A 400 kg machine is lifted by two M12 eye bolts that stand on its deck. Please design what each bolt screws into.

The deck is steel plate, 4.76 mm thick, with a 13.5 mm hole for the bolt. Measure from the bolt's axis at the deck's underside. A steel side rail, 38.1 mm high, runs under the deck with its inner face 44.2 mm from the axis. Deck and rail belong to a welded frame that is powder coated. Below and inboard there is free room for 60 mm.

Each bolt carries 2 kN straight up, or 2.8 kN along a sling at 45 degrees. Lifting is rare, but it must never fail. We build 400 of these a year.

The deck alone would give an M12 thread fewer than three turns, so the thread needs its own depth, and the load should reach the rail as well as the plate.

I use S235 flat bar, 38.1 x 25.4 mm, sawn 64 mm long. It lies under the deck and butts against the rail, 44.2 mm from the axis, and runs 19.8 mm past the axis on the other side. It is welded to both. The pull then presses the block up against the deck, and the welds mainly hold it in place.

The M12 thread goes right through the 25.4 mm, about twice its diameter, so the bolt's own length sets the grip. At 45 degrees the sling pulls 2 kN upward and 2 kN sideways. The sideways pull acts at the eye, about 26 mm above the deck, so it also tilts the bolt with 52 N m. With the bolt's 30 mm collar hard on the deck, its 84 mm² carry (52 + 2 x 15) / 15 = 5.5 kN of pull and 2 kN of shear, together about 77 N/mm². With the collar off the deck the shank would bend at over 500 N/mm², so each bolt must be screwed down until its collar seats. The through hole is easy to tap and to clean, and it is masked while the frame is coated.

The model, in build123d:

```python
"""Hoist block."""

from functools import cache
from build123d import *

INCH = 25.4
TUBE = 2 * INCH
BASE_W = 700
BAY_W = BASE_W - 2 * TUBE
HOIST_X = 255
HOIST_BLOCK_L = 64


def across(width, middle=0):
    return middle - width / 2, middle + width / 2


def block(xs, ys, zs, mode=Mode.ADD):
    with Locations(tuple(sum(span) / 2 for span in (xs, ys, zs))):
        Box(*(abs(span[1] - span[0]) for span in (xs, ys, zs)), mode=mode)


@cache
def make_hoist_block():
    """Under the deck and against a side rail, tapped for an eye bolt."""
    rail = BAY_W / 2 - HOIST_X
    with BuildPart() as body:
        block((rail - HOIST_BLOCK_L, rail), across(1.5 * INCH), (-INCH, 0))
        Hole(12 / 2)
    return body.part


result = make_hoist_block()
```
